Two acetal ejector cartridges slide into the rear of a gripper's block, one 10.6 mm above the other, and air at 6 bar pushes each outward with 17 N. Something must hold them in and stop them turning, since their side windows have to face sideways. The cartridges are 9.3 mm round; from 0.4 mm inside the block's rear face outward, they are cut to 7.6 mm across flats at top and bottom. The full flats reach 0.9 mm past the face, and the thinner tails beyond have a 9 mm bead with the same flats. Two M2.5 screws, 13.6 mm apart at mid-height, clamp a silencer cover of 22 x 23.4 mm over the place. Fitters must be able to pull the cartridges on the robot. We build 1,500 grippers a year, with one of these each.

A flat plate under the silencer cover does both jobs and needs no screws of its own. I cut it by laser from 1 mm stainless steel, to the cover's outline with 3 mm corners.

Each hole follows the cartridge's nose with 0.25 mm of clearance a side: 9.8 mm round, 8.1 across its flats. The flats stop the cartridge turning. They also catch the shoulders where its full diameter ends, 0.6 mm deep at top and bottom. That is about 3.7 mm² for 17 N, or under 5 MPa on the acetal. The cartridge can float by 0.4 mm.

The holes leave a 2.5 mm web between them. The bead on each tail has the same flats, so the plate lifts straight off once the two screws are out, through its 2.9 mm holes. Tumbling takes off the burr.

The part in build123d (millimetres):

```python
"""Retainer."""

from build123d import *

EJECTOR_PITCH = 10.6
BORE_D = 9.5
CARTRIDGE_D = 9.3
NOSE_W = 7.6
NOSE_PLAY = 0.5
COVER_L = 22
COVER_W = 23.4
COVER_R = 3
COVER_SCREW_X = 6.8
RETAINER_T = 1
M25_CLEAR = 2.9


def cover_outline(inset=0.0):
    with BuildSketch() as outline:
        RectangleRounded(COVER_L - 2 * inset, COVER_W - 2 * inset, COVER_R - inset)
    return outline.sketch


def nose_hole():
    with BuildSketch() as hole:
        Circle((CARTRIDGE_D + NOSE_PLAY) / 2)
        Rectangle(2 * BORE_D, NOSE_W + NOSE_PLAY, mode=Mode.INTERSECT)
        fillet(hole.vertices().filter_by(lambda v: abs(v.Y) > 1), 0.8)
    return hole.sketch


with BuildPart() as retainer:
    with BuildSketch():
        add(cover_outline())
        with GridLocations(1, EJECTOR_PITCH, 1, 2):
            add(nose_hole(), mode=Mode.SUBTRACT)
        with GridLocations(2 * COVER_SCREW_X, 1, 2, 1):
            Circle(M25_CLEAR / 2, mode=Mode.SUBTRACT)
    extrude(amount=RETAINER_T)

result = retainer.part
```
